Two of these seal the ball of a refrigeration valve, one on each side, so 100,000 a year.

The ball is 24 mm across, chromium plated, and floats along the pipe. Measured from its centre, each seat's pocket opens at 7.3 mm and its floor is at 11.3 mm, within 0.02 mm. The pocket is 23 mm across and the passage behind it 13 mm.

The seat must hold vacuum with no pressure to help, and 45 bar from either side, when the ball leans on the downstream seat with about 960 N. If liquid is shut in round the ball and warms up, the seat must let it out into the line before the body is harmed; no hole in the ball does this. Temperature runs from -40 to 120 °C, in R410A and oil. The assembled valve cannot be adjusted.

PTFE suits the refrigerant, the heat and low friction, but it creeps, so a plain squeezed ring would go slack. I make the ring a spring. It stands on a heel outside 21 mm, and its back is coned away to 0.5 mm at the 14 mm bore. The ball bends the 1.25 mm lip back by 0.2 mm, which keeps contact under vacuum.

The mouth of the hollow face stands 0.15 mm off the ball and bears only when pressure pushes the ball over. About 130 mm² then carries 960 N, or 7.4 MPa.

Four notches, 1.5 mm wide and 1.2 mm deep, lead trapped liquid to the lip, which lifts off the ball. The band inside them stays unbroken.

PTFE cannot be injection moulded, so the seat is turned from sintered tube and notched. Its height is held to ±0.03 mm, so the squeeze stays between 0.15 and 0.25 mm. Lift pressure and long-term creep need testing.

The part in CadQuery (millimetres):

```python
"""Seat. A lip seat at its free size, before the ball bends the lip back; the origin is the ball's centre."""

from math import sqrt
import cadquery as cq

CHAMFER = 0.4
BALL_D = 24
POCKET_D, SEAT_D, SEAT_BORE, SEAT_FACE, SEAT_BACK = 23, 22.9, 14, 7.3, 11.3
HEEL_D, LIP_ROOM = 21, 0.5  # the seat stands on its heel, and its lip springs into the room behind it
SEAT_SQUEEZE, MOUTH_GAP = 0.2, 0.15  # the lip presses on the ball; the mouth bears only under pressure
NOTCH_W, NOTCH_DEPTH = 1.5, 1.2  # liquid that is shut in reaches the lip by four notches, and lifts it at about 15 bar


def seat_face():
    """Mouth and lip (r, z) of the seat's hollow face, from the ball's centre."""
    ball_r, lip_r = BALL_D / 2, SEAT_BORE / 2
    return (sqrt(ball_r**2 - (SEAT_FACE - MOUTH_GAP) ** 2), SEAT_FACE), (lip_r, sqrt(ball_r**2 - lip_r**2) - SEAT_SQUEEZE)


mouth, lip = seat_face()
seat = (
    cq.Workplane("XZ")
    .moveTo(*lip)
    .lineTo(SEAT_BORE / 2, SEAT_BACK - LIP_ROOM)
    .lineTo(HEEL_D / 2, SEAT_BACK)
    .lineTo(SEAT_D / 2 - CHAMFER, SEAT_BACK)
    .lineTo(SEAT_D / 2, SEAT_BACK - CHAMFER)
    .lineTo(SEAT_D / 2, SEAT_FACE)
    .lineTo(*mouth)
    .radiusArc(lip, -BALL_D / 2)
    .close()
    .revolve(360, (0, 0, 0), (0, 1, 0))
)

# relief notches
notch = cq.Workplane("XY", origin=(0, 0, SEAT_FACE)).box(POCKET_D, NOTCH_W, NOTCH_DEPTH, centered=(True, True, False))
seat = seat.cut(notch).cut(notch.rotate((0, 0, 0), (0, 0, 1), 90))

result = seat
```
